- Holds a small range sensor at the front of an indoor robot base, so that it sees a stair edge in time.
- Datum: midway between two M6 screws, 30 mm apart across the robot, on the top face of a flat steel floor. The screws also hold a castor from above.
- Sensor: 18 wide, 28 tall, 16 deep. Its back has two M3 threads 14 mm apart, one above the other, with the lead between them.
- The centre of the sensor's back belongs 14.9 mm ahead of the datum and 15.4 mm above it. The beam points forwards, 16 degrees below level.
- The floor is cut away from 14.5 mm ahead of the datum, 22 mm wide, for sensor and beam.
- The floor stays flat for 24.5 mm to each side; other screw heads start 24 mm behind.
- On the robot's left, a hexagon spacer, 5.5 mm across flats, stands 15 mm behind the datum and 19 mm outboard. It carries a circuit board 30 mm above the floor, which reaches 10 mm ahead of the datum.
- The sensor weighs 12 g; the robot jolts over sills. Indoor air, some damp.
- 800 a year.

The angle matters most here: the sensor is light, but an error in tilt moves the spot on the floor. One piece of 2 mm DC01, laser-cut and bent once, gives a stiff seat, and zinc plating is enough indoors.

The upright leans forward by 16 degrees, so the sensor lies flat on it and needs no wedge. It is 20 mm wide, 1 mm more than the sensor on each side, and stands just ahead of the two M6 screw heads. The foot widens to 48 mm to reach both screws, with 9 mm from hole centre to the side and rear edges and 6.5 mm to the front one, and stays just inside the flat floor. It ends 2.8 mm short of the spacer on the robot's left.

Holes of 6.6 mm take the M6 screws. In the upright, two 3.4 mm holes 14 mm apart take the sensor's screws, and a 6 mm hole between them lets the lead out straight behind.

CAD program (FreeCAD, mm):

```python
"""Drop bracket. Its upright leans forward; y = 0 is the corner of the bend."""

import math

import FreeCAD as App
import Part
from FreeCAD import Vector

SHEET = 2  # sheet thickness
CASTORS = [(s * 127.5, t * 180) for t in (-1, 1) for s in (1, -1)]
CASTOR_HOLES = 30
DROP_Y = -205.5
DROP_TILT = 16
DROP_BODY, DROP_RISE, DROP_PITCH = (18, 28, 16), 16, 14
DROP_FOOT_Y = CASTORS[0][1] - CASTOR_HOLES / 2  # the foremost castor screws also hold the drop sensors' brackets


def drop_seat():
    """Where a drop sensor sits on its bracket; z points along the beam."""
    tilt = App.Placement(Vector(0, 0, 0), App.Rotation(Vector(1, 0, 0), 90 + DROP_TILT))
    return tilt * App.Placement(Vector(0, DROP_RISE, 0), App.Rotation())


def folded(top, heel, up, inward):
    """Section of the folded sheet, in the YZ plane. The inside radius of the bend is the sheet thickness."""
    setback = 2 * SHEET * math.tan(math.radians(90 - DROP_TILT) / 2)
    centre = Vector(0, setback, 2 * SHEET)
    middle = Vector(centre).normalize()
    outer = [up * setback, centre - middle * (2 * SHEET), Vector(0, setback, 0)]
    inner = [Vector(0, setback, SHEET), centre - middle * SHEET, up * setback + inward * SHEET]
    end = [Vector(0, heel, 0), Vector(0, heel, SHEET)]
    tip = top + inward * SHEET
    curves = [
        Part.LineSegment(top, outer[0]),
        Part.Arc(*outer),
        Part.LineSegment(outer[2], end[0]),
        Part.LineSegment(end[0], end[1]),
        Part.LineSegment(end[1], inner[0]),
        Part.Arc(*inner),
        Part.LineSegment(inner[2], tip),
        Part.LineSegment(tip, top),
    ]
    return Part.Face(Part.Wire([c.toShape() for c in curves]))


seat = drop_seat()
top, screws = seat.multVec(Vector(0, DROP_BODY[1] / 2, 0)), DROP_FOOT_Y - DROP_Y
x, heel = CASTOR_HOLES / 2, screws + 9
up = seat.Rotation.multVec(Vector(0, 1, 0))
inward = seat.Rotation.multVec(Vector(0, 0, -1))

width = DROP_BODY[0] + 2
section = folded(top, heel, up, inward).translated(Vector(-width / 2, 0, 0))
bracket = section.extrude(Vector(width, 0, 0))
foot = Part.makeBox(2 * (x + 9), heel - 2 * SHEET, SHEET, Vector(-x - 9, 2 * SHEET, 0))
bracket = bracket.fuse(foot).removeSplitter()

holes = [Part.makeCylinder(6.6 / 2, 2 * SHEET, Vector(s * x, screws, -SHEET / 2)) for s in (1, -1)]
# the middle hole is for the lead
for d, y in [(6, 0), (3.4, -DROP_PITCH / 2), (3.4, DROP_PITCH / 2)]:
    hole = Part.makeCylinder(d / 2, 2 * SHEET, Vector(0, y, -1.5 * SHEET))
    holes.append(hole.transformed(seat.toMatrix()))

result = bracket.cut(holes).removeSplitter()
Part.show(result)
```
